Design the fixed half of a small rotary oil valve for a prosthetic knee; 6,000 a year.

Heights are from the floor of its seat in an aluminium block.
- Seat: 10 mm bore up to 14.2, then 10.6 mm wide to the open top at 30. Below the floor is a 6 mm return way.
- Pressure oil, up to 14 MPa, arrives from one side at height 8, through a 3.8 mm drilling.
- Moving half: a hardened stainless plug, 5.98 mm, with two opposed 2.5 mm windows at height 8. Its shoulder is at 13.5 with a 0.5 mm washer on it. A stem of 3.94 mm goes on up, with an O-ring at 16.5; a drive pin crosses it from 18.6.
- Oil leaves downward through the plug, at up to 0.35 MPa. What leaks up round the plug drains into it at 11.6, through a groove and a 0.8 mm cross hole, so only this low pressure reaches the shoulder and the stem's O-ring.
- A set screw, M3, points at the seat from behind, at 16.

The plug must turn with almost no torque, so it must not be pushed sideways. No oil may reach the top. The valve should go in as one unit.

Oil comes from one side only and would press the plug against the far wall. A ring groove, 4 mm wide and 8 mm in diameter, therefore leads it round to two opposed 2.5 mm ports, and the side forces cancel.

The sleeve is 9.98 mm in diameter and 18.5 mm long. Above the ring groove, at 12.3, an O-ring seals it against the block. It lies below 14.2, where the seat is narrow.

Inside, a 6 mm bore takes the plug from below and ends in a step at 14, on which the washer bears. The stem's bore is 4 mm, entered by a 30° cone so that the stem's O-ring is not cut.

The return pressure lifts the unit with about 0.35 MPa x 79 mm² = 28 N. The set screw holds it in a 1 mm dimple at 16, which also keeps the ports in line.

Phosphor bronze runs well against hardened stainless. The part is turned from bar, then cross-drilled.

The model, in build123d:

```python
"""Valve sleeve. The plug goes in from below, and the two go into the block as one cartridge.

The floor of the seat is at z = 58 here: heights above the floor are z less 58."""

import math
from build123d import *

EDGE = 0.4  # lead-in on turned edges
SEAL_LEAD = 30  # degrees, of the cones that O-rings enter by
WINDOW_Z = 66
SMALL_GROOVE = 1.3
SLEEVE_D, SLEEVE_BOTTOM, SLEEVE_TOP, SLEEVE_GALLERY = 10, 58, 76.5, (8, WINDOW_Z, 4)  # the gallery feeds two opposed ports, so no side load reaches the plug
SLEEVE_FIT = 0.02
SLEEVE_RING = 70.3
SLEEVE_SCREW_Z = 74
DIMPLE = (3.1, 1)
PLUG_D = 6
STEM_D = 4
PLUG_SHOULDER = 71.5
PLUG_WINDOW = 2.5
PLUG_WASHER_T = 0.5  # the oil lifts the stem with 4.4 N at most; a PTFE washer bears that, in oil under the sleeve's step
POINT = 0.5 / math.tan(math.radians(59))  # length of a drill's point, in diameters
REAR = Rot(-90, 0, 0)


def steps(start, *lengths, bore=False, edge=EDGE):
    """A turned outline (r, z) from z = start through (diameter, z at its end), with its outside corners chamfered."""
    points, way = [], -1 if bore else 1
    for k, (d, end) in enumerate(lengths):
        r, begin = d / 2, lengths[k - 1][1] if k else start
        low = min(edge, way * (d - lengths[k - 1][0]) / 2) if k else edge
        high = min(edge, way * (d - lengths[k + 1][0]) / 2) if k + 1 < len(lengths) else edge
        points += [(r - way * low, begin), (r, begin + low)] if low > 0 else [(r, begin)]
        points += [(r, end - high), (r - way * high, end)] if high > 0 else [(r, end)]
    return [p for k, p in enumerate(points) if not k or math.dist(p, points[k - 1]) > 1e-6]


def cone(d, wider):
    """Length of an O-ring's lead-in from a wider bore down to d."""
    return (wider - d) / 2 / math.tan(math.radians(SEAL_LEAD))


def half_section(outside, inside=()):
    """The face that is revolved about z: between a rising outside outline and a rising bore, or the axis."""
    inside = list(inside) or [(0, outside[0][1]), (0, outside[-1][1])]
    return Plane.XZ * Face(Wire.make_polygon([*outside, *inside[::-1]]))


def groove(d, z, width, outer):
    """Cuts a groove from the outer diameter down to d, centred on z."""
    revolve(Plane.XZ * Face(Wire.make_polygon([(d / 2, z - width / 2), (outer / 2 + 1, z - width / 2), (outer / 2 + 1, z + width / 2), (d / 2, z + width / 2)])), Axis.Z, mode=Mode.SUBTRACT)


def drilled(place, d, depth, thread=0, tapped=0, lead=0.0):
    """Cuts a drilled hole into -z of place, with the drill's point; a thread is drawn at its major diameter."""
    mouth = [(thread / 2, lead), (thread / 2, -tapped), (d / 2, -tapped)] if thread else [(d / 2, lead)]
    section = Plane.XZ * Face(Wire.make_polygon([(0, lead), *mouth, (d / 2, -depth), (0, -depth - POINT * d)]))
    add(Solid.revolve(section, 360, Axis.Z).moved(place), mode=Mode.SUBTRACT)


SLEEVE_STEP, STEM_MOUTH = PLUG_SHOULDER + PLUG_WASHER_T, STEM_D + 0.6
VALVE_SLEEVE, SLEEVE_GROOVE = steps(SLEEVE_BOTTOM, (SLEEVE_D - SLEEVE_FIT, SLEEVE_TOP), edge=0.3), (SLEEVE_D - 1.6, SLEEVE_RING, SMALL_GROOVE)
VALVE_SLEEVE_BORE = [(PLUG_D / 2 + EDGE, SLEEVE_BOTTOM), (PLUG_D / 2, SLEEVE_BOTTOM + EDGE), (PLUG_D / 2, SLEEVE_STEP), (STEM_MOUTH / 2, SLEEVE_STEP),
                     (STEM_D / 2, SLEEVE_STEP + cone(STEM_D, STEM_MOUTH)), (STEM_D / 2, SLEEVE_TOP)]
DIMPLE_AT = Pos(0, SLEEVE_D / 2, SLEEVE_SCREW_Z) * REAR

with BuildPart() as sleeve:
    revolve(half_section(VALVE_SLEEVE, VALVE_SLEEVE_BORE), Axis.Z)
    for ring in (SLEEVE_GALLERY, SLEEVE_GROOVE):
        groove(*ring, SLEEVE_D)
    with Locations(Pos(0, 0, WINDOW_Z) * REAR):
        Cylinder(PLUG_WINDOW / 2, SLEEVE_D, mode=Mode.SUBTRACT)
    drilled(DIMPLE_AT, *DIMPLE)

result = sleeve.part
```
